Could you design the glossy black face of a robot-head desk vacuum? It closes a window in the white dome and carries the parts that light the eyes.

Datum: head axis, 2 mm above the dome's lower edge; z up, face at -y. The dome's outside is an arc of 32 mm radius, centred 8.45 from the axis at z = -2.7, revolved; its wall is 1.6. The window is open at the dome's lower edge and 58.6 wide at the foot; its top lies at z = 20.8 at x = ±16, dipping to 19.3 in the middle. The foot stands in a groove of radius 38.6 to 40.6 with its floor at z = -2. Two 2.2 mm pegs hang from the dome at x = ±14, y = -17, from z = 20 down.

The eyes are arches 8.2 wide and 7.2 high with a 1.6 stroke, at x = ±11.3, z = 8.1. The light unit behind meets the visor at y = -26, with 2 mm screws at x = 0, z = 3.6 and 12.6. No light may leak round the edge. Falls: 0.75 m. 200,000 a year.

Each arch leaves a tongue of wall that hangs on at its foot only, and a fall could snap it. I therefore use polycarbonate, which is tougher than ABS and takes a high gloss from a polished cavity.

The visor follows the dome's surface with a 1.6 mm wall, so the two run flush. Its outline is 0.1 mm smaller than the window, with 1.5° of draft on the edge. Behind the dome's wall runs a flange 1.1 mm thick. It covers the joint against light and keeps the visor from being pulled out forwards.

Two forks reach back to the dome's pegs. They are open at the rear, so they draw along y with everything else. Once the pegs are melted over, they hold the top.

Two 4.5 mm bosses end at y = -26 and carry the light unit. Their pilots are 1.8 mm, because polycarbonate cracks round a tighter thread-forming screw. On a plain wall the bosses would leave sink marks in the gloss: they are about 1.5 mm thick round the pilot, where a 1.6 mm wall bears about 1, and a pilot 10.5 mm deep would stop 1.7 mm short of the wall at the lower boss, which leaves a lump 3.3 mm thick. Both pilots therefore run on to the wall, 12.7 mm deep at the lower boss, and the wall is 0.5 mm thinner under each boss and for about 1 mm round it. The largest ball that fits in the root is then 1.7 mm across at the lower boss and 1.8 at the upper, where the wall slants: about what a 1 mm rib gives on the full wall.

CAD program (build123d, mm):

```python
"""Visor."""

import functools
from math import cos, radians, sin, sqrt, tan
from build123d import *

DOME_H = 31.4  # height at which the dome's outer arc meets the axis
WALL = 1.6
THIN = 1.2  # inner walls
DRAFT = 1.0
BORE_DRAFT = 0.6  # bores, bosses and ribs
PLAY = 0.1
LEAD_IN = 0.3
BOSS_D = 4.5
PC_PILOT_D = 1.8  # polycarbonate cracks round a tighter pilot
PEG_D = 2.2
BAND_R = 42.5
DOME_SUNK = 2
CROWN_R, SHOULDER_R, BLEND_ANGLE = 50, 32, 28  # two tangent arcs
SEAM_AT = 125  # where the revolved faces start, clear of all openings
BROW = ((0, 19.2), (8, 19.9), (16, 20.7), (22, 19.2), (26.2, 15.2), (28.4, 9.3), (29.2, 0))  # half the outline from the front
BROW_Y, BROW_DRAFT = -26, 1.5  # where the outline holds; the edge's draft
FLANGE_LAP, FLANGE_T, FLANGE_TOP, FLANGE_HALF = 1.3, 1.1, 22, 55  # behind the dome's wall
TAB_X, TAB_Y, TAB_Z, TAB_W = 14, -17, 20, 6  # staked forks
EYE_X, EYE_Z, EYE_W, EYE_H, EYE_STROKE, EYE_R = 11.3, 8.1, 8.2, 7.2, 1.6, 3.4
EYE_SCREW_OFF, EYE_BOSS_Y = 4.5, -26
ROOT_DEEP = 0.5  # the wall is this much thinner under and round the bosses, against sink marks
UP = (Align.CENTER, Align.CENTER, Align.MIN)


def lean(height, angle=DRAFT):
    return height * tan(radians(angle))


def polar(radius, angle):
    return radius * cos(radians(angle)), radius * sin(radians(angle))


def mirrored(x, y):
    return (-x, y), (x, y)


def outline(plane, *corners):
    """A sketch through the corners (u, v), rounded where a third number gives a radius."""
    with BuildSketch(plane) as sketch:
        Polygon(*[corner[:2] for corner in corners], align=None)
        for u, v, radius in (corner for corner in corners if len(corner) == 3):
            fillet(sketch.vertices().sort_by_distance((u, v, 0))[0], radius)
    return sketch.sketch


def pin(d, start, end, draft=BORE_DRAFT, mode=Mode.ADD):
    """A round boss or hole along z: d across at start, and wider by its draft toward end (narrower, if negative)."""
    radii = d / 2, d / 2 + lean(abs(end - start), draft)
    with Locations((0, 0, min(start, end))):
        if draft:
            Cone(*(radii if end > start else radii[::-1]), abs(end - start), align=UP, mode=mode)
        else:
            Cylinder(d / 2, abs(end - start), align=UP, mode=mode)


def hole(d, mouth, end, draft=0):
    """A hole along z with a lead-in at its mouth."""
    pin(d, mouth, end, draft, Mode.SUBTRACT)
    pin(d + 2 * LEAD_IN, mouth, mouth + (2 if end > mouth else -2) * LEAD_IN, -45, Mode.SUBTRACT)


def block(length, width, start, end, draft=BORE_DRAFT, radius=0, at=(0, 0)):
    """A drafted block along z: length x width at start, and smaller toward end (larger, if the draft is negative)."""
    with BuildPart() as solid:
        for z, less in ((start, 0), (end, lean(abs(end - start), draft))):
            with BuildSketch(Plane.XY.offset(z)), Locations(at):
                if radius:
                    RectangleRounded(length - 2 * less, width - 2 * less, radius - less)
                else:
                    Rectangle(length - 2 * less, width - 2 * less)
        loft(ruled=True)
    return solid.part


def shoulder_r(z, offset=0.0):
    """The dome's radius at a height on its shoulder, offset outward."""
    out, up = polar(CROWN_R - SHOULDER_R, 90 - BLEND_ANGLE)
    return out + sqrt((SHOULDER_R + offset) ** 2 - (z - (DOME_H - CROWN_R + up)) ** 2)


@functools.cache
def skin(offset=0.0, foot=-DOME_SUNK - 0.5):
    """The solid under the dome's outer face, offset outward."""
    out, up = polar(CROWN_R + offset, 90 - BLEND_ANGLE)
    blend, last = (out, DOME_H - CROWN_R + up), max(foot, -DOME_SUNK - 0.5)
    rim = shoulder_r(last, offset), last
    with BuildPart() as solid:
        with BuildSketch(Plane.XZ.rotated((0, 0, SEAM_AT))):
            with BuildLine():
                RadiusArc((0, DOME_H + offset), blend, CROWN_R + offset)
                RadiusArc(blend, rim, SHOULDER_R + offset)
                Polyline(rim, *[(rim[0], foot)] * (foot < last), (0, foot), (0, DOME_H + offset))
            make_face()
        revolve(axis=Axis.Z)
    return solid.part


@functools.cache
def brow(grow=0.0, foot=-2 * DOME_SUNK):
    """The visor's outline, grown at its sides and top and drawn along y with its draft."""
    half, high = BROW[-1][0], max(z for _, z in BROW)
    with BuildPart() as solid:
        for y in (-45, -8):
            more = grow + lean(y - BROW_Y, BROW_DRAFT)
            right = [(x * (1 + more / half), z * (1 + more / high)) for x, z in BROW]
            right.append((right[-1][0] + 0.1, -2 * DOME_SUNK))
            left = [(-x, z) for x, z in right[:0:-1]]
            with BuildSketch(Plane.XZ.offset(-y)):
                with BuildLine():
                    Spline(*left, *right)
                    Polyline(right[-1], *[(right[-1][0], foot), (left[0][0], foot)] * (foot < right[-1][1]), left[0])
                make_face()
        loft(ruled=True)
    return solid.part


@functools.cache
def eyes(grow=0.0):
    """Both arches, drawn along y."""
    x, foot, top = (EYE_W - EYE_STROKE) / 2, EYE_Z - (EYE_H - EYE_STROKE) / 2, EYE_Z + (EYE_H - EYE_STROKE) / 2
    with BuildPart() as solid:
        for middle in (-EYE_X, EYE_X):
            with BuildSketch(Plane.XZ.offset(-EYE_BOSS_Y)):
                with BuildLine():
                    FilletPolyline((middle - x, foot), (middle - x, top), (middle + x, top), (middle + x, foot), radius=EYE_R - EYE_STROKE / 2)
                    offset(amount=EYE_STROKE / 2 + grow)
                make_face()
        extrude(amount=20)
    return solid.part


FACE = Plane((0, EYE_BOSS_Y, EYE_Z), x_dir=(1, 0, 0), z_dir=(0, -1, 0))  # the ends of the visor's bosses
EYE_SCREWS = (0, -EYE_SCREW_OFF), (0, EYE_SCREW_OFF)

with BuildPart() as flange:
    top = shoulder_r(FLANGE_TOP, -WALL)
    revolve(outline(Plane.XZ.rotated((0, 0, -90 - FLANGE_HALF)), (top - 8, 0), (BAND_R, 0), (BAND_R, FLANGE_TOP + 4), (top + 3, FLANGE_TOP + 4),
                    (top - 3, FLANGE_TOP - 4)), Axis.Z, 2 * FLANGE_HALF)
    add(skin(-WALL), mode=Mode.INTERSECT)
    add(skin(-WALL - FLANGE_T), mode=Mode.SUBTRACT)
    add(brow(-FLANGE_LAP), mode=Mode.SUBTRACT)
with BuildPart() as fittings:
    for x, y in mirrored(TAB_X, TAB_Y):  # forks for the dome's pegs
        fork = Plane((x, y + PEG_D, TAB_Z - THIN / 2), x_dir=(1, 0, 0), z_dir=(0, -1, 0))
        add(fork * block(TAB_W, THIN - PLAY, 0, 14, -BORE_DRAFT))
    add(brow(-PLAY), mode=Mode.INTERSECT)
    with BuildSketch(Plane.XY.offset(TAB_Z)):
        with Locations(*mirrored(TAB_X, TAB_Y + 2)):
            SlotCenterToCenter(4, PEG_D + 2 * PLAY, rotation=90)
    extrude(amount=2 * THIN, both=True, mode=Mode.SUBTRACT)
    with Locations(FACE), Locations(*EYE_SCREWS):
        pin(BOSS_D, 0, 15)
        hole(PC_PILOT_D, 0, 15, -BORE_DRAFT)  # runs on to the wall
    add(skin(-WALL / 2), mode=Mode.INTERSECT)
with BuildPart() as roots:  # recesses in the wall, in which the bosses stand
    with Locations(FACE), Locations(*EYE_SCREWS):
        pin(BOSS_D + 2 * THIN, 0, 15, -BORE_DRAFT)
    add(skin(ROOT_DEEP - WALL), mode=Mode.INTERSECT)
with BuildPart() as visor:
    add(skin(foot=-DOME_SUNK))
    add(brow(), mode=Mode.INTERSECT)
    add(skin(-WALL), mode=Mode.SUBTRACT)
    add(roots.part, mode=Mode.SUBTRACT)
    add(flange.part)
    add(fittings.part)
    add(eyes(), mode=Mode.SUBTRACT)

result = visor.part
```
